This part closes the rear of a servo motor, holds the rear bearing's steel sleeve and carries the encoder. Stations count rearward from the housing's rear face. The housing is 129 mm square with hollow corners, bored 121 H7 for 6.5 mm and sealed there by a 118 × 1.5 mm O-ring, and four M5 tie bolts pass on a 135 mm circle at 30°. The sleeve ends at 2.5 mm and is 17.5 mm long: its front 12.5 mm measure 50.08 h6, the rest 49.9. Behind the bearing, which ends at 0 mm, lie a wave washer in 2.2 mm of room and a 37 × 46.8 × 0.3 mm shim, and a 25 mm coupling turns in the middle. The encoder's ring sits at 6 mm, with a 54.97 mm collar 1.3 mm long and three M3 screws on a 64 mm circle, one of them at the top. A cover seals at 3 mm: it is bored 74 mm and held by four M4 on a 93 mm circle at 45° and two at 25.5 mm either side, 49 mm up. The bearing loads it with 650 N, coolant reaches the outside, and 20,000 are made yearly.

Many seats share one axis here, so I cast them as one piece in A380 and turn it from both sides.

- The plate is only 3 mm thick. Six low ribs and the hub stiffen it.
- The hub reaches 15 mm into the motor with a wall of at least 3.5 mm. Its seat is 50 H6, because the press decides how far the sleeve's bore closes: 0.045 to 0.08 mm tight.
- A 38 mm hole leaves a shoulder for sleeve and shim, and passes the coupling.
- The spigot is turned to 120.99 to 121.015 mm, with an O-ring groove.
- A raised pad of 73.9 mm centres the cover. A 55 mm recess in it, 1.5 mm deep, centres the encoder's ring.
- The M4 holes lie outside the cover's seal, so they must be blind. Bosses behind them make 8.2 mm of metal, and 1.8 mm stays closed. The M3 holes lie inside the seal and go through.

The model, in build123d:

```python
"""Rear bracket. z = 0 is the housing's rear face and z points to the rear; seen from there, x is to the right and y is up.

HOUSING_Z, REAR_BEARING_Z and BRACKET_Z alone count from the motor's mounting face, 127 mm further forward.
"""

import math
from build123d import *

STOCK = 0.5  # left on the castings where they are machined
DRAFT, CORE_DRAFT = 1, 2.5  # outside and inside
ROOT_R = 1  # at the roots of hubs, bosses and ribs
SPIGOT_PLAY = 0.01
LOOSE_PLAY = 0.1
LEAD = 0.5  # lead-in chamfer
CLEAR = {2.5: 2.7, 3: 3.4, 4: 4.5, 5: 5.5}  # clearance holes, by thread
PITCH = {2.5: 0.45, 3: 0.5, 4: 0.7, 5: 0.8}
GROOVE_W = 2.1
GROOVE_DEEP = 1.15
RIB_T = 2.5
SPIGOT_H, SPIGOT_LAND = 5.5, 1.4  # both end shields; the land lies before the O-ring groove
BOLT_PCD = 135
BOLT_ANGLE = 30
BODY, BODY_LAND, HOLLOW_R, EDGE_R = 129, 41.5, 14, 1.5
HOUSING_Z = 14
HOUSING_L = 113
REAR_BORE = 121
REAR_BEARING = (20, 47, 14)
REAR_BEARING_Z = 113
WAVE_ROOM = 2.2
SLEEVE_OD = 50
SHIM_T = 0.3
BRACKET_T = 3
BRACKET_HUB_R, BRACKET_HUB_H, BRACKET_POCKET_R, BRACKET_HOLE = 28.5, 15, 57, 38
PAD_D, PAD_H, RECESS_D, PAD_RECESS = 74, 3, 55, 1.5  # the cover's pilot, and in it the encoder's seat
BRACKET_RIB_H, BRACKET_BOSS_R, BRACKET_BOSS_H, COVER_THREAD = 3, 4.2, 5.2, 5.3  # six blind M4
COVER_PCD = 93
BLOCK_EAR_X, BLOCK_EAR_Y = 25.5, 49  # two more M4, beside the encoder cover's raised top, where the signal plug levers on it
BASE_PCD = 64
BASE_ANGLE = 90
BRACKET_Z = HOUSING_Z + HOUSING_L


def lean(height, angle):
    return height * math.tan(math.radians(angle))


def blind(d, thread):
    """How deep a blind hole is drilled for so much thread."""
    return thread + 1.6 * PITCH[d]


def polar(radius, angle):
    return radius * math.cos(math.radians(angle)), radius * math.sin(math.radians(angle))


def circle_of(diameter, count, start):
    return [polar(diameter / 2, start + 360 * k / count) for k in range(count)]


def square_of(pitch):
    return circle_of(pitch * math.sqrt(2), 4, 45)


BOLTS = circle_of(BOLT_PCD, 4, BOLT_ANGLE)
COVER_SCREWS = [(BLOCK_EAR_X, BLOCK_EAR_Y), (-BLOCK_EAR_X, BLOCK_EAR_Y), *circle_of(COVER_PCD, 4, 135)]
BASE_SCREWS = circle_of(BASE_PCD, 3, BASE_ANGLE)


def outline(corners, plane=Plane.XZ):
    """A sketch through (u, v) or (u, v, corner radius); on the default plane, a half section to revolve."""
    with BuildSketch(plane) as sketch:
        with BuildLine():
            Polyline(*[c[:2] for c in corners], close=True)
        make_face()
        for u, v, radius in (c for c in corners if len(c) == 3):
            fillet(sketch.vertices().sort_by_distance((u, v, 0))[0], radius)
    return sketch.sketch


def roots(casting, z, inner, outer):
    """The edges at the level z that lie between two radii."""
    return [e for e in casting.edges().filter_by_position(Axis.Z, z - 0.001, z + 0.001) if e.bounding_box().size.Z < 0.01 and inner < math.hypot((e @ 0.5).X, (e @ 0.5).Y) < outer]


def body_outline(z=0, grown=0):
    """The square that housing and end shields share, hollowed at the corners for the mounting bolts' key."""
    with BuildSketch(Plane.XY.offset(z)) as sketch:
        Rectangle(BODY, BODY)
        with Locations(square_of(BODY + 2 * BODY_LAND)):
            RectangleRounded(BODY, BODY, HOLLOW_R, mode=Mode.SUBTRACT)
        fillet([v for v in sketch.vertices() if abs(max(abs(v.X), abs(v.Y)) - BODY / 2) < 0.01], EDGE_R)
        if grown:
            offset(amount=grown)
    return sketch.sketch


REAR_SPIGOT_R = (REAR_BORE - SPIGOT_PLAY) / 2
BRACKET_SPIGOT = [(REAR_SPIGOT_R - LEAD, -SPIGOT_H), (REAR_SPIGOT_R, LEAD - SPIGOT_H), (REAR_SPIGOT_R, 0)]
BRACKET_SEAT_Z = REAR_BEARING_Z + REAR_BEARING[2] + WAVE_ROOM + SHIM_T - BRACKET_Z
BRACKET_SLEEVE_BORE = [
    (SLEEVE_OD / 2 + LEAD, -BRACKET_HUB_H), (SLEEVE_OD / 2, LEAD - BRACKET_HUB_H), (SLEEVE_OD / 2, BRACKET_SEAT_Z),
    (BRACKET_HOLE / 2, BRACKET_SEAT_Z), (BRACKET_HOLE / 2, BRACKET_T + PAD_H - PAD_RECESS)]
BRACKET_RECESS = [
    (RECESS_D / 2 + 0.3, BRACKET_T + PAD_H), (RECESS_D / 2, BRACKET_T + PAD_H - 0.3), (RECESS_D / 2, BRACKET_T + PAD_H - PAD_RECESS),
    (BRACKET_HOLE / 2, BRACKET_T + PAD_H - PAD_RECESS)]
PAD_R = (PAD_D - LOOSE_PLAY) / 2
BRACKET_PAD = [(PAD_R - LEAD, BRACKET_T + PAD_H), (PAD_R, BRACKET_T + PAD_H - LEAD), (PAD_R, BRACKET_T)]


def bracket_casting():
    pad, hub, rim = BRACKET_T + PAD_H + STOCK, -BRACKET_HUB_H - STOCK, -SPIGOT_H - STOCK
    with BuildPart() as casting:
        extrude(body_outline(-STOCK), amount=BRACKET_T + 2 * STOCK, taper=DRAFT)
        # spigot, hub, bosses, ribs and pad
        revolve(outline([(BRACKET_POCKET_R - 0.4, -STOCK), (BRACKET_POCKET_R, rim), (REAR_BORE / 2 + STOCK - 0.1, rim), (REAR_BORE / 2 + STOCK + 0.1, -STOCK)]), Axis.Z)
        with BuildSketch(Plane.XY.offset(-STOCK)):
            Circle(BRACKET_HUB_R + lean(BRACKET_HUB_H, CORE_DRAFT))
        extrude(amount=-BRACKET_HUB_H, taper=CORE_DRAFT)
        with BuildSketch(Plane.XY.offset(-STOCK)):
            with Locations(COVER_SCREWS):
                Circle(BRACKET_BOSS_R)
        extrude(amount=STOCK - BRACKET_BOSS_H, taper=5)
        with BuildSketch(Plane.XY.offset(-STOCK)):
            with PolarLocations((BRACKET_HUB_R + BRACKET_POCKET_R) / 2, 6):
                Rectangle(BRACKET_POCKET_R - BRACKET_HUB_R + 3, RIB_T + 0.5)
        extrude(amount=-BRACKET_RIB_H, taper=5)
        with BuildSketch(Plane.XY.offset(BRACKET_T + STOCK)):
            Circle(PAD_R + STOCK)
        extrude(amount=PAD_H, taper=3)
        fillet(roots(casting, -STOCK, 0, BRACKET_POCKET_R), ROOT_R)
        fillet(roots(casting, BRACKET_T + STOCK, 0, PAD_R + 1), ROOT_R / 2)
        bearing, hole, recess = (d / 2 - STOCK for d in (SLEEVE_OD, BRACKET_HOLE, RECESS_D))
        revolve(outline([(0, hub), (bearing + 0.2, hub), (bearing - 0.5, BRACKET_SEAT_Z - STOCK), (hole, BRACKET_SEAT_Z - STOCK), (hole - 0.3, pad - PAD_RECESS),
                         (recess - 0.2, pad - PAD_RECESS), (recess, pad), (0, pad)]), Axis.Z, mode=Mode.SUBTRACT)
    return casting.part


spigot, groove, pad = REAR_BORE / 2, -SPIGOT_LAND, BRACKET_T + PAD_H
with BuildPart() as bracket:
    add(bracket_casting())
    revolve(outline([(BRACKET_POCKET_R - 2, -SPIGOT_H), *BRACKET_SPIGOT, (BODY, 0), (BODY, -BRACKET_HUB_H - 2), (0, -BRACKET_HUB_H - 2),
                     (0, -BRACKET_HUB_H), (BRACKET_POCKET_R - 2, -BRACKET_HUB_H)]), Axis.Z, mode=Mode.SUBTRACT)
    revolve(outline([(0, -BRACKET_HUB_H), *BRACKET_SLEEVE_BORE, *BRACKET_RECESS[-2::-1], *BRACKET_PAD, (BODY, BRACKET_T), (BODY, pad + 2), (0, pad + 2)]), Axis.Z, mode=Mode.SUBTRACT)
    revolve(outline([(spigot - GROOVE_DEEP, groove), (spigot + 1, groove), (spigot + 1, groove - GROOVE_W), (spigot - GROOVE_DEEP, groove - GROOVE_W)]), Axis.Z, mode=Mode.SUBTRACT)
    with Locations(BOLTS):
        Hole(CLEAR[5] / 2)
    with Locations([(x, y, BRACKET_T) for x, y in COVER_SCREWS]):
        Hole(2, blind(4, COVER_THREAD))  # M4
    with Locations(BASE_SCREWS):
        Hole(1.5)  # M3

result = bracket.part
```
